- Closes the service opening in the underside of a floor-standing robot's cast base, and keeps dust and splashes from the cables inside (IP54).
- Opening: Ø190 mm, in the middle of a flat recess of Ø224 that lies 7 mm above the floor.
- Six M4 threads in the recess, evenly spaced on Ø208, the first 30° from straight ahead.
- A 1 mm rubber gasket lies between the recess and this part.
- Nothing, screw heads included, may touch the floor.
- No load but the gasket's squeeze. It comes off only for work on the cables.
- 400 a year.

The part only has to press a gasket and stay off the floor, so a flat disc is enough. I laser-cut it from 1.52 mm mild steel, tumble the edges and paint it against damp from the floor.

Ø222 leaves 1 mm all round in the Ø224 recess. The disc overlaps the Ø190 opening by 16 mm, which gives the gasket a land on both sides of the screws. Six 4.5 mm holes on Ø208 take the M4 screws, with 4.75 mm of metal outside each.

Gasket and sheet together take 2.5 of the 7 mm. Button heads 2.2 mm high then stay 2.3 mm above the floor, so the holes need no countersinks. The screws lie 104 mm apart. The thin sheet can bow a little between them, which the soft gasket has to take up.

CAD program (CadQuery, mm):

```python
"""Base cover."""

import cadquery as cq

CLEAR = {3: 3.4, 4: 4.5, 5: 5.5, 6: 6.6, 8: 9, 10: 11, 12: 13.5}
THIN_SHEET = 1.52
BASE_COVER_D = 222

result = (
    cq.Workplane("XY")
    .circle(BASE_COVER_D / 2)
    .extrude(THIN_SHEET)
    .faces(">Z")
    .workplane(origin=(0, 0, THIN_SHEET))
    .polarArray(208 / 2, 30, 360, 6)
    .hole(CLEAR[4])
)
```
